Design the middle housing of a 65 mm square electric cylinder. It holds the motor's stator and takes the rotor's thrust, 5,250 N peak both ways. Stations run from its front end face:
- 0 to 7 mm: front cap's spigot, 58 mm, sealed by an O-ring
- 8 to 18: ring nut, M57 x 1
- 18 to 38: bearing pair, 55 mm outside, pushed rearward against this part
- 46 to 55: end turns, 52 mm across
- 55 to 105: steel stator, 58 mm js7; it must stay tight up to 130 °C
- 160: rear housing, with a 58 mm spigot 7 long and a 2 mm dowel at x 14, y -29

Four M5 tie rods pass on a 50 mm square. A wiring block sits on top at 124 mm, with two M2.5 screws 11.2 mm either side of the centre and an 8 mm wire passage. IP65, earthed, for a 2.7 kg cylinder. 500 a year.

The section is constant apart from its bores, so I extrude it in 6063-T6, saw it to 160 mm, then bore and thread it. The die gives each tie rod an open channel in its corner. That leaves about 3 mm of wall beside the 58 mm bores.

The extruded hole is 51 mm. Left standing from 38 to 44 mm, it is the bearings' shoulder: about 250 mm² of contact, so peak thrust adds at most 21 MPa. Behind it I open the hole to 54 mm to clear the end turns.

The stator's seat is 57.89 mm, JS7, for a 0.11 mm shrink fit. At 150 °C it opens by 0.17 mm. The bore behind it is 58.04 mm, so the stator slides freely until it reaches the seat.

A 57.9 mm seat could let go just short of 130 °C. From 20 °C up to there the aluminium outgrows the steel by 0.073 mm, and at the loose limits that seat's shrink is only 0.070 mm. The 57.89 mm seat leaves at least 0.007 mm at 130 °C, and at most 0.14 mm of shrink to overcome at 150 °C.

The block's screw holes are blind, 3.9 mm deep, and let no water past the threads. The outside is black anodised; seats, threads and joint faces stay bare for earthing.

The model, in FreeCAD:

```python
"""Small body."""

import math
import FreeCAD as App
import Part
from FreeCAD import Vector

# housing
side = 65
cap_l = 14
body_l = 160
boss_l = 14
flat_w = 38  # of the body, between the tie rods' channels
flute_r = 0.8
flute_first = 8.5
flute_pitch = 2.6
web_d = 51  # the extruded hole, left as the bearings' shoulder
dowel_at = (14, -29)
# extended tie rods
tie_pitch = 50
tie_d = 5
# push rod
bush = (20, 15)  # outside, length
# End stops. A rotor that coasts in at full speed (13 J) presses its buffer 2 further, with 4 kN.
# The rod slides on a coated washer, so that 1 to 2 N m free it again, under the motor's peak.
buffer = (22, 8)  # bore and free length, 55 Shore D
# rotor and bearings
thrust = (35, 55, 10)
# motor
stator_od = 58
stator_shrink = 0.11  # set with the body at 150 C; still tight at 130 C at the loose limits
stack_z = 69
stack_l = 50
winding_od = 52
winding_l = 9
# block on top
block_z = 138
block_screw = 2.5
block_screws = ((-11.2, 0), (11.2, 0))
block_thread_l = 3.9  # blind, so that no water follows a screw in
wire_hole_back = 0

EDGE = 0.5  # chamfers and lead-ins
SLIP = 0.04  # play of pilots and bonded seats
FLUTES, CHANNEL_GAP, PROFILE_R = 4, 0.8, 1.5
WIPER_L, WIPER_LAND = 5, 1
BUFFER_SQUEEZE = 0.5
WASHER_T = 1.5
LIP_T, LOCK_THREAD_L, RING_NUT_L, RUNNING_GAP = 3, 12, 10, 1
TAKE_UP = 1  # free travel of lock nut, ring nut and roller nut, so that the narrowest ISO 492 thrust pair is clamped too
RELIEF_W = 2.5
RELIEF_OVER = 0.3
DOWEL_L = 8
DOWEL_HOLE = 2.2
WIRE_HOLE = 8

# Stations count rearward from the front cap's face, which lies cap_l ahead of this body's front end face, the model's z = 0.
bush_z = -boss_l + WIPER_L + WIPER_LAND
recess_z = bush_z + bush[1]
lock_nut_z = recess_z + RUNNING_GAP
well_l = buffer[1] - BUFFER_SQUEEZE + WASHER_T  # for a buffer and its washer
nut_z = lock_nut_z + LIP_T + well_l
bearing_z = nut_z + LOCK_THREAD_L
collar_z = bearing_z + 2 * thrust[2]
ring_thread, pilot_d = thrust[1] + 2, thrust[1] + 3
spigot_l = bearing_z - RING_NUT_L - RUNNING_GAP - cap_l
stator_bore, stator_seat = stator_od + SLIP, stator_od - stator_shrink

ORIGIN, Z_AXIS = Vector(0, 0, 0), Vector(0, 0, 1)

# The extruded profile: a channel at each corner for a tie rod, two bands of flutes on each side.
half = side / 2
floor = tie_pitch / 2 - (tie_d / 2 + CHANNEL_GAP) / math.sqrt(2)
start, corner, end = Vector(flat_w / 2, half, 0), Vector(half, half, 0), Vector(half, flat_w / 2, 0)
channel = Part.Face(Part.Wire([
    Part.Arc(start, Vector(floor, floor, 0), end).toShape(),
    Part.LineSegment(end, corner).toShape(),
    Part.LineSegment(corner, start).toShape(),
])).extrude(Vector(0, 0, body_l))

body = Part.makeBox(side, side, body_l, Vector(-half, -half, 0))
body = body.cut([channel.rotated(ORIGIN, Z_AXIS, turn) for turn in (0, 90, 180, 270)])
body = body.makeFillet(PROFILE_R, [e for e in body.Edges if e.Length > body_l - 1])

flutes = []
for turn in (0, 180):
    for y in (-1, 1):
        for k in range(FLUTES):
            flute = Part.makeCylinder(flute_r, body_l, Vector(half, y * (flute_first + k * flute_pitch), 0))
            flutes.append(flute.rotated(ORIGIN, Z_AXIS, turn))
body = body.cut(flutes)

# The bore, as (diameter, z) points of its half section
step, pilot = stack_z - cap_l, spigot_l + RUNNING_GAP / 2
seat, mouth, depth = thrust[1], bearing_z - cap_l + TAKE_UP, collar_z - cap_l
relief_d, relief_l = winding_od + 2, winding_l + 2
section = [
    # the front cap's pilot, the ring nut's thread, the bearings' seat
    (0, 0), (pilot_d + 2 * EDGE, 0), (pilot_d, EDGE), (pilot_d, pilot), (ring_thread, pilot),
    (ring_thread, mouth - RELIEF_W), (ring_thread + RELIEF_OVER, mouth - RELIEF_W), (ring_thread + RELIEF_OVER, mouth),
    (seat + 2 * 0.3, mouth), (seat, mouth + 0.3), (seat, depth), (web_d, depth),
    # room for the front end turns, where the extruded hole is too narrow for them
    (web_d, step - relief_l), (relief_d, step - relief_l), (relief_d, step),
    # the stator's shrink seat, and a wider bore that leads to it
    (stator_seat, step), (stator_seat, step + stack_l), (stator_bore, step + stack_l + 2), (stator_bore, body_l - EDGE),
    (stator_bore + 2 * EDGE, body_l), (0, body_l), (0, 0),
]
bore = Part.Face(Part.makePolygon([Vector(d / 2, 0, z) for d, z in section])).revolve(ORIGIN, Z_AXIS, 360)
body = body.cut(bore)

# Holes for the block on top, and for the dowel in the rear end face
top_z = block_z - cap_l
inward = Vector(0, -1, 0)
holes = [Part.makeCylinder(WIRE_HOLE / 2, side / 4, Vector(0, half, top_z + wire_hole_back), inward)]
for x, forward in block_screws:
    holes.append(Part.makeCylinder(block_screw / 2, block_thread_l, Vector(x, half, top_z - forward), inward))
holes.append(Part.makeCylinder(DOWEL_HOLE / 2, DOWEL_L / 2 + 1, Vector(*dowel_at, body_l), Vector(0, 0, -1)))
body = body.cut(holes)

result = body.removeSplitter()
Part.show(result)
```
